Motor and brake leads leave a round drive housing and must be joined to a cable under cover, safe from oil. Datum: a point on the housing's surface; "along" means along its axis.

- Housing: 86 mm outside. Seen from outside with the front toward you, M3 threads at 9.5 mm to the right and 15.5 mm toward the rear, and at the opposite corner. Wire hole, 8 mm, 6 mm toward the front. One more M3 thread, 7 mm toward the rear.
- Terminal block: 18 mm across, 8 mm along, 13 mm high, with an M3 screw through its middle. Wires also enter from its top.
- Cable gland: M12 x 1.5, thread 9 mm long, spanner 14 mm, facing the front.
- A flat lid, 3 mm thick, held by the two corner screws.
- The box must stay on the housing while the lid is off.
- It may stand up to 40 mm off the housing, lid included.
- 240 a year.

At 240 a year a mould doesn't pay, so the box is milled from 6061. A ball mill cuts a saddle of 43 mm radius in its underside, so it sits closely on the housing. Metal on metal doesn't keep oil out, so liquid gasket goes under the saddle and under the lid.

It is 30 x 40 mm and 32 mm high; with the lid that makes 35 mm. The pocket is 24 x 25 mm and 24 mm deep, which leaves 11 mm above the terminal block for wires to bend into its top.

The long walls are 3 mm. The end walls are 7.5 mm, because the two corner screws pass down through them from the lid into the housing and clamp everything at once. That is five turns of the gland's thread, enough to hold it, but the thread is 9 mm long and would stand 1.5 mm into the pocket. So its wall has a 20 mm square pad, 2 mm high, which gives 9.5 mm.

The floor is 8 mm thick at the crown. It has the 8 mm wire hole and a clearance hole under the terminal block. That block's screw goes on into the housing and holds the box when the lid is off.

CAD program (FreeCAD, mm):

```python
"""Small box."""

import FreeCAD as App
import Part
from FreeCAD import Vector

SIDES = (-1, 1)
CLEAR = {3: 3.4, 4: 4.5, 5: 5.5, 6: 6.6, 8: 9}
DRIVE_D = 86
SMALL_BOX = dict(w=30, l=40, h=32, lid=3, r=2, wall=3, end=7.5, floor=8, screw=3, at=(9.5, 15.5), gland=12, gland_z=18, pad=20, rise=2, wire_y=-6, strip_y=7, shell=DRIVE_D)
WIRE_HOLE = 8


def box_screws(box, z):
    return [Vector(side * box["at"][0], side * box["at"][1], z) for side in SIDES]


def rounded_box(w, l, h, r, z=0):
    """A box centred on the Z axis, standing on z, with its upright edges rounded."""
    block = Part.makeBox(w, l, h, Vector(-w / 2, -l / 2, z))
    upright = [e for e in block.Edges if abs(e.tangentAt(e.FirstParameter).z) > 0.9]
    return block.makeFillet(r, upright)


def drilled(d, depth, at):
    return Part.makeCylinder(d / 2, depth + 1, at + Vector(0, 0, 1), Vector(0, 0, -1))


box = SMALL_BOX

case = rounded_box(box["w"], box["l"], box["h"] + box["w"] / 4, box["r"], -box["w"] / 4)

wall = App.Placement(Vector(0, -box["l"] / 2, box["gland_z"]), App.Rotation(Vector(1, 0, 0), 90))
pad = rounded_box(box["pad"], box["pad"], box["rise"], box["r"]).transformed(wall.toMatrix())
case = case.fuse(pad).removeSplitter()

# the saddle
saddle = Part.makeCylinder(box["shell"] / 2, 2 * box["l"], Vector(0, -box["l"], -box["shell"] / 2), Vector(0, 1, 0))
case = case.cut(saddle)

pocket = rounded_box(box["w"] - 2 * box["wall"], box["l"] - 2 * box["end"], box["h"], 5.5, box["floor"])
case = case.cut(pocket)

for at in box_screws(box, box["h"]):
    case = case.cut(drilled(CLEAR[box["screw"]], 2 * box["h"], at))
case = case.cut(drilled(WIRE_HOLE, box["h"], Vector(0, box["wire_y"], box["floor"])))
case = case.cut(drilled(CLEAR[3], box["floor"] + 1, Vector(0, box["strip_y"], box["floor"])))

gland = Part.makeCylinder(
    box["gland"] / 2,
    box["rise"] + box["end"] + 3,
    Vector(0, -box["l"] / 2 - box["rise"], box["gland_z"]),
    Vector(0, 1, 0),
)
case = case.cut(gland)

result = case.removeSplitter()
Part.show(result)
```
